- Carries a combat robot's battery and electronics as one removable unit. One a year.
- Datum: x from the robot's centreline, y ahead of the axle, z from the supports' top.
- Supports: M4 threads at x ±120.5, y 34, 70 and 106, up to 0.5 mm out of place. The supports reach in to x ±113.5 and run from y 27 to 113.
- Battery: 115 x 69 mm, centred at y 78. Straps 12.7 mm wide pass under it at y 60 and 96. Its two end stops take 2.9 mm screws from below at x 0 and ±48, y 39 and 117.
- M3 screws: controllers at (±89 - 20, 88.5) and (±89 + 20, 29.5); bus bar at (±24, 29.5).
- A cable tie for the receiver passes at x 102, y 94 and 120.
- Room: x ±127, y 22 to 132. The bottom cover is 18.9 mm below up to y 50.8, then rises to 3.3 mm at y 129.
- Load: 280 N downward in a landing.

The floor spans the whole width between side supports, so it needs stiffness across the robot for little weight. I use 5052-H32 sheet, 1.21 mm, with a 14 mm flange on each long edge.

The flanges point opposite ways because of the room. At the rear there is depth below, so that flange goes down. At the front the cover is only 3.3 mm away, so that one goes up. The landing sag is estimated at 1.8 mm and still has to be tested.

The tray is 252 mm wide, 1 mm clear each side, and runs from y 23 to 129. The six support holes are 5.5 mm, which gives M4 screws 0.75 mm each way for the supports' scatter.

Four slots, 17 x 3.2 mm, let the straps through just outside the battery. Outline and slots are laser-cut. The round holes are drilled in a jig after bending, so the bends don't shift them.

The part in OpenSCAD (millimetres):

```openscad
// Tray. Stiffened by a flange down at the rear and a flange up at the front; z = 0 is the top of its floor, 1.21 above the supports' top.

$fn = 96;
eps = 0.01;

TRAY_THICKNESS = 1.21;
TRAY_WIDTH = 252;
TRAY_REAR = 23;
TRAY_FRONT = 129;
TRAY_CORNER = 3;
TRAY_FLANGE = 14;
TRAY_RADIUS = 1.5;
TRAY_SLOT = 3.2;
M3_HOLE = 3.4;
TIE_HOLE = 4.2;
TRAY_SCREW_X = 120.5;
TRAY_SCREW_YS = [34, 70, 106];
TRAY_SCREW_HOLE = 5.5;  // the holes take up the scatter of the welded frame
// ten 4/5 sub-C cells of 23 x 34
CELL = 23;
CELL_COLUMNS = 5;
BATTERY_LENGTH = 69;
BATTERY_Y = 78;
BATTERY_STRAP_YS = [60, 96];
STOP_WIDTH = 8;
STOP_PLAY = 0.5;
STOP_SCREW_XS = [-48, 0, 48];
CONTROLLER_X = 89;
CONTROLLER_Y = 59;
CONTROLLER_HOLES = [[-20, 29.5], [20, -29.5]];
BUS_Y = 29.5;
BUS_SCREW_X = 24;
RADIO_Y = 107;
RADIO_WIDTH = 24;
TIE_X = 102;
TIE_THICKNESS = 1;
BATTERY_WIDTH = CELL * CELL_COLUMNS;
STOP_YS = [for (side = [-1, 1]) BATTERY_Y + side * ((BATTERY_LENGTH + STOP_WIDTH) / 2 + STOP_PLAY)];
TRAY_SCREWS = [for (side = [1, -1], y = TRAY_SCREW_YS) [side * TRAY_SCREW_X, y]];
UNIT_SCREWS = concat(
    [for (side = [-1, 1], hole = CONTROLLER_HOLES) [side * CONTROLLER_X + hole[0], CONTROLLER_Y + hole[1]]],
    [for (side = [-1, 1]) [side * BUS_SCREW_X, BUS_Y]]
);
STOP_SCREWS = [for (y = STOP_YS, x = STOP_SCREW_XS) [x, y]];
TIE_HOLES = [for (side = [-1, 1]) [TIE_X, RADIO_Y + side * (RADIO_WIDTH / 2 + TIE_THICKNESS)]];
TRAY_HOLES = [
    [M3_HOLE, concat(UNIT_SCREWS, STOP_SCREWS)],
    [TIE_HOLE, TIE_HOLES],
    [TRAY_SCREW_HOLE, TRAY_SCREWS]
];
// for the battery straps
TRAY_SLOTS = [for (side = [-1, 1], y = BATTERY_STRAP_YS) [side * (BATTERY_WIDTH + TRAY_SLOT) / 2, y]];
TRAY_SLOT_LENGTH = 17;

rear = TRAY_REAR + TRAY_THICKNESS;
front = TRAY_FRONT - TRAY_THICKNESS;
low = -TRAY_FLANGE;
high = TRAY_FLANGE - TRAY_THICKNESS;

function arc(centre, r, from, to, steps = $fn / 4) =
    [for (i = [0:steps]) let (a = from + (to - from) * i / steps) centre + r * [cos(a), sin(a)]];

// Section in y and z; the flanges run eps past their ends, where the outline trims them
module section() {
    rear_bend = [rear + TRAY_RADIUS, -TRAY_THICKNESS - TRAY_RADIUS];
    front_bend = [front - TRAY_RADIUS, TRAY_RADIUS];
    outer = TRAY_RADIUS + TRAY_THICKNESS;
    polygon(concat(
        [[TRAY_REAR, low - eps], [rear, low - eps]],
        arc(rear_bend, TRAY_RADIUS, 180, 90),
        arc(front_bend, outer, 270, 360),
        [[TRAY_FRONT, high + eps], [front, high + eps]],
        arc(front_bend, TRAY_RADIUS, 360, 270),
        arc(rear_bend, outer, 90, 180)
    ));
}

// Front view in x and z, with the flanges' rounded corners
module outline() {
    offset(r = TRAY_CORNER) offset(delta = -TRAY_CORNER)
        translate([-TRAY_WIDTH / 2, low]) square([TRAY_WIDTH, high - low]);
}

module slot(length, width) {
    hull()
        for (side = [-1, 1])
            translate([0, side * (length - width) / 2]) circle(d = width);
}

module openings() {
    for (place = TRAY_SLOTS)
        translate(place) slot(TRAY_SLOT_LENGTH, TRAY_SLOT);
    for (holes = TRAY_HOLES, place = holes[1])
        translate(place) circle(d = holes[0]);
}

module tray() {
    difference() {
        intersection() {
            rotate([90, 0, 90])
                linear_extrude(height = TRAY_WIDTH + 2 * eps, center = true) section();
            translate([0, TRAY_FRONT + eps, 0]) rotate([90, 0, 0])
                linear_extrude(height = TRAY_FRONT - TRAY_REAR + 2 * eps) outline();
        }
        translate([0, 0, -TRAY_THICKNESS - eps])
            linear_extrude(height = TRAY_THICKNESS + 2 * eps) openings();
    }
}

tray();
```
